Operators use this panel on the sloping nose of a mobile robot. Measure v up the slope from the nose's outer face, and x from the middle.

It lies inside the end cover, whose side walls have their inner faces at x ±357 and whose front corners are rounded to 137 mm inside. The deck begins at v 169. Two 20 mm wide bars support it from below at x ±134, each with M4 threads at v 32 and 104.

It has to hold:
- a 7 inch display with a 162 x 96 mm face and a 180 x 114 mm frame behind it
- an emergency stop with a 40 mm collar, and start and reset buttons with 29 mm collars, all for 22.3 mm holes
- an aerial coupler with a 1/4-36 thread, 5.9 mm across its one flat, which mustn't turn

Allow for a 200 N slap on the stop. Indoor use, 250 a year.

A flat sheet does this job, so the part is one laser cut in 3 mm 5052 aluminium with no folds. It measures 712 x 162 mm, with the two front corners rounded to follow the cover, and leaves about 1 mm to the cover's sides.

The display sits in the middle between the two bars. Its window is 0.6 mm larger than the glass, which can then lie flush while the frame is bonded behind.

The buttons go to one side, 42 mm apart, so that the stop's collar clears its neighbours by 7.5 mm. The stop is at x 215, 71 mm beyond the bar's edge. A 200 N slap there gives 14 N·m across the 162 mm width, about 57 MPa, which the sheet takes without a third bar.

The aerial's hole is D-shaped, so its flat holds the coupler while the nut is tightened.

The part in build123d (millimetres):

```python
"""Control panel."""

from build123d import *

T3 = 3.04
CLEAR = {3: 3.4, 4: 4.5, 5: 5.5, 6: 6.6, 8: 9, 10: 11, 12: 13.5}  # ISO 273 clearance holes
HALF_W = 360
CORNER_R = 140
PANEL_L = 166
PANEL_SCREW_X = 134
PANEL_SCREW_V = (32, 104)
DISPLAY_W, DISPLAY_H, DISPLAY_V = 162, 96, 73
BUTTON_X, BUTTON_V, BUTTON_PITCH, BUTTON_HOLE = 194, 84, 42, 22.3  # IEC 60947-5-1 holes
AERIAL_X, AERIAL_V = -110, 34
SMA_D = 6.35
SMA_FLAT = 5.9
SMA_PLAY = 0.3


def both_sides(*points):
    """A symmetric outline from its right half, listed from the bottom up."""
    return [*points, *[(-x, y) for x, y in reversed(points)]]


def pair(x, y):
    return [(x, y), (-x, y)]


STOP_AT = (BUTTON_X + BUTTON_PITCH / 2, BUTTON_V - BUTTON_PITCH / 2)
START_AT = (BUTTON_X - BUTTON_PITCH / 2, BUTTON_V - BUTTON_PITCH / 2)
RESET_AT = (BUTTON_X + BUTTON_PITCH / 2, BUTTON_V + BUTTON_PITCH / 2)
PANEL_SCREWS = [p for v in PANEL_SCREW_V for p in pair(PANEL_SCREW_X, v)]


def sma_section(play=0):
    """The flat keeps an SMA coupler from turning in its panel."""
    with BuildSketch(mode=Mode.PRIVATE) as section:
        Circle((SMA_D + play) / 2)
        with Locations((SMA_FLAT + play / 2, 0)):
            Rectangle(SMA_D, SMA_D, mode=Mode.SUBTRACT)
    return section.sketch


buttons = [STOP_AT, START_AT, RESET_AT]
display = True

with BuildPart() as panel:
    with BuildSketch() as outline:
        Polygon(*both_sides((HALF_W - 4, 4), (HALF_W - 4, PANEL_L)), align=None)
        fillet(outline.vertices().group_by(Axis.Y)[0], CORNER_R + 1)
        with Locations(*buttons):
            Circle(BUTTON_HOLE / 2, mode=Mode.SUBTRACT)
        with Locations(*PANEL_SCREWS):
            Circle(CLEAR[4] / 2, mode=Mode.SUBTRACT)
        with Locations((AERIAL_X, AERIAL_V)):
            add(sma_section(SMA_PLAY), mode=Mode.SUBTRACT)
        if display:
            with Locations((0, DISPLAY_V)):
                RectangleRounded(DISPLAY_W + 0.6, DISPLAY_H + 0.6, 2, mode=Mode.SUBTRACT)
    extrude(amount=-T3)

result = panel.part
```
